- Carries the inner bearing of a flipper's pivot, deep inside the hull.
- Datum: pivot axis, and the end face of the worm housing on which this part is mounted; x points away from the worm.
- Bearing: 25 x 37 x 7 mm, flush with the datum face. A cable comes out through the shaft's 18 mm bore.
- Worm housing: M4 threads at x = -35.1 and -61.1 mm, each 28.5 mm above and below the axis. Holes for 3 mm dowels at x = -48.1 mm, at the same heights.
- Two flat plates, 33 mm above and below the axis, run across to the opposite pivot. They need M5 threads at x = -54 and 0 mm, 5 mm behind the datum face.
- About 20 mm of depth is free behind the datum face.
- Load: about 500 N radially, in any direction.
- 20 a year.

The bearing sits well to one side of what holds it, so the part is a ring with two arms. It is laser-cut from 10 mm 6061; seat, dowel holes and M4 holes then follow in one set-up on the mill, which ties the bearing's axis to the dowels.

Ten millimetres give 7 for the bearing and a 3 mm lip behind it, open at 33 mm for the cable. The same thickness leaves room for M5 threads in the edges, where the cross plates are screwed on.

The ring is 46 mm across, with 4.5 mm round the seat. The arms are 9 mm wide and lie over the worm housing's screws. Haunches widen them toward the ring and give the cross plates a straight edge at 33 mm. One dowel has a round hole, the other a slot along their line, so small errors in spacing don't bind.

The model, in CadQuery:

```python
"""Bulkhead."""

import math
import cadquery as cq

PITCH = {3: 0.5, 4: 0.7, 5: 0.8, 6: 1.0, 8: 1.0, 12: 1.0}
CLEAR = {3: 3.4, 4: 4.5, 5: 5.5, 6: 6.6}
EDGE = 0.5  # lead-in chamfer
DOWEL = 3
DOWEL_OUT = 4
DOWEL_SLOT = (DOWEL + 1, DOWEL + 0.02)  # for a dowel that only clocks what a pilot or another dowel centres
B6805 = (25, 37, 7)
SEAT_FIT = 0.02
SEAT_6805 = B6805[1] - SEAT_FIT
BULKHEAD_T = 10
BULKHEAD_R = 23
BULKHEAD_ARM = 9
BRIDGE_X = (-54, 0)
BRIDGE_EDGE = 6
MODULE = 2
WORM_TEETH = 36
WORM_D = 24
LEAD_ANGLE = math.degrees(math.asin(MODULE / WORM_D))
GEAR_R = WORM_TEETH * MODULE / 2 / math.cos(math.radians(LEAD_ANGLE))
WORM_X = GEAR_R + WORM_D / 2
BLOCK_SCREW = (13, 28.5)
POINT = math.tan(math.radians(31))  # a 118 degree drill's point, per mm of radius


def tapped(m, x, side, depth, through=True):
    """A tapped hole from the top (side 1) or bottom (side -1) edge inwards; threads stand at their major diameter."""
    thread = round(depth + 2 * PITCH[m] + 0.2 if through else depth, 1)
    drilled = round(thread + 1.5 * PITCH[m] + 0.5, 1)
    r = round(m - PITCH[m], 1) / 2
    outline = [(0, -0.5), (m / 2, -0.5), (m / 2, thread), (r, thread), (r, drilled), (0, drilled + r * POINT)]
    return (
        cq.Workplane("XY", origin=(x, side * BULKHEAD_TOP, -BULKHEAD_T / 2))
        .polyline([(a, -side * b) for a, b in outline])
        .close()
        .revolve(360, (0, 0), (0, 1))
    )


BLOCK_SCREWS = [(a * BLOCK_SCREW[0] - WORM_X, b * BLOCK_SCREW[1]) for a in (-1, 1) for b in (-1, 1)]
BLOCK_DOWELS = [(-WORM_X, s * BLOCK_SCREW[1]) for s in (-1, 1)]
BULKHEAD_BORE, BULKHEAD_TOP = B6805[1] - 4, BLOCK_SCREW[1] + BULKHEAD_ARM / 2

bulkhead = cq.Workplane("XY").circle(BULKHEAD_R).extrude(-BULKHEAD_T)
for s in (-1, 1):
    knee = BLOCK_SCREW[0] - WORM_X
    arm = (
        cq.Workplane("XY")
        .center(-WORM_X, s * BLOCK_SCREW[1])
        .slot2D(2 * BLOCK_SCREW[0] + BULKHEAD_ARM, BULKHEAD_ARM)
        .extrude(-BULKHEAD_T)
    )
    haunch = [
        (knee, BULKHEAD_TOP),
        (knee, BULKHEAD_TOP - BULKHEAD_ARM),
        (0, BULKHEAD_ARM),
        (BRIDGE_EDGE, BULKHEAD_ARM),
        (BRIDGE_EDGE, BULKHEAD_TOP),
    ]
    web = cq.Workplane("XY").polyline([(x, s * y) for x, y in haunch]).close().extrude(-BULKHEAD_T)
    bulkhead = bulkhead.union(arm).union(web)

# bearing seat
bulkhead = (
    bulkhead.pushPoints([(0, 0)])
    .cboreHole(BULKHEAD_BORE, SEAT_6805, B6805[2])
    .edges(cq.selectors.NearestToPointSelector((0, 0, 0)))
    .chamfer(EDGE)
)

# block screws and dowels
bulkhead = (
    bulkhead.pushPoints(BLOCK_SCREWS)
    .hole(CLEAR[4])
    .pushPoints(BLOCK_DOWELS[:1])
    .hole(DOWEL)
    .pushPoints(BLOCK_DOWELS[1:])
    .hole(DOWEL - 0.2)
    .pushPoints(BLOCK_DOWELS[1:])
    .slot2D(*DOWEL_SLOT, 90)
    .cutBlind(-DOWEL_OUT - 1)
)

# bridge screws
for s in (-1, 1):
    for x in BRIDGE_X:
        bulkhead = bulkhead.cut(tapped(5, x, s, BULKHEAD_ARM, through=x < -BULKHEAD_R))

result = bulkhead
```
